Each load-break switch has a 30 mm steel shaft that a spring throws through 70°. I need the stop arm that ends that throw in both directions.

- **Shaft:** it is of 42CrMo4; the arm sits on the plain 30 mm diameter and must never slip or work loose.
- **Buffers:** two elastomer buffers stand 90 mm from the shaft's axis, one for each end of the swing. Their end faces are 26 mm across. They are set for striking faces 28 mm apart, 14 mm to each side of the arm's centre line.
- **Load:** up to 45 J at either end, absorbed within 7° of overtravel.
- **Room:** stay within 120 mm of the axis, and within 20 mm to either side of the buffers' centre plane.

It works in an outdoor cabinet, sheltered but damp at times, and may stand for years between operations. We need 600 a year.

The arm has to pass a blow from the shaft to a buffer, which bends it. At 90 mm radius, 7° is 11 mm of travel. If the force rises evenly, 45 J peaks at 2 x 45 / 0.011 = 8.2 kN.

I cut it by laser from 28 mm S355 plate and drill the bore, as a laser-cut hole this deep would taper too much for a close fit. The arm is 28 mm wide, as the buffers ask. Where it leaves the hub's fillets, the lever is 58 mm and the stress is 8200 x 58 / 3659 = 130 MPa, against a yield of 345 in plate this thick. The 8 mm fillets soften the corner there.

The hub is 62 mm across, which leaves 15.8 mm of steel round the bore. The bore is 30.4 mm, so the arm slides along the shaft and can be turned to its angle before it is welded. A 5 mm fillet weld runs all round the shaft on both faces, which also keeps plating acid out of the gap. The blow's torque is 8200 x 0.09 = 738 N m, or 49 kN at the shaft's surface, and the two welds' 660 mm² of throat carry it at 75 MPa. 42CrMo4 cracks beside a cold weld, so the joint is preheated to about 250 °C, welded with low-hydrogen filler, cooled slowly and tempered at about 550 °C. Shaft and arm are then zinc plated together.

The arm runs 18 mm past the buffers' centre, so along its length it spans their faces. Its corners reach 109 mm from the axis, inside the 120 allowed.

Across the buffers, their faces decide the arm's thickness. A 15 mm plate is strong enough, but it leaves 5.5 mm of each 26 mm face free on either side, so it digs in, and the buffer can't be relied on to take 45 J within 7°. At 28 mm the arm covers the faces with 1 mm over on either side. It reaches 14 mm to either side of the centre plane, or 19 with the 5 mm welds, which leaves 1 mm of the 20 allowed for a weld that comes out full. A 30 mm plate would leave none.

The part in CadQuery (millimetres):

```python
"""Buffer arm."""

import cadquery as cq

PIN_PLAY = 0.2
SHAFT_D = 30
BUFFER_R = 90
BUFFER_ARM_W = 28

hub, thick, beyond, corner = 62, 28, 18, 4  # thick enough to cover the buffers' 26 mm faces

arm = (
    cq.Workplane("XY")
    .box(BUFFER_R + beyond, BUFFER_ARM_W, thick, centered=(False, True, True))
    .edges("|Z and >X")
    .fillet(corner)
)

piece = cq.Workplane("XY").circle(hub / 2).extrude(thick / 2, both=True).union(arm)

# inside corners, where the arm meets the hub
piece = piece.edges("|Z").edges("<X").fillet(2 * corner)

result = (
    piece.faces(">Z")
    .workplane(origin=(0, 0, 0))
    .hole(SHAFT_D + 2 * PIN_PLAY)
)
```
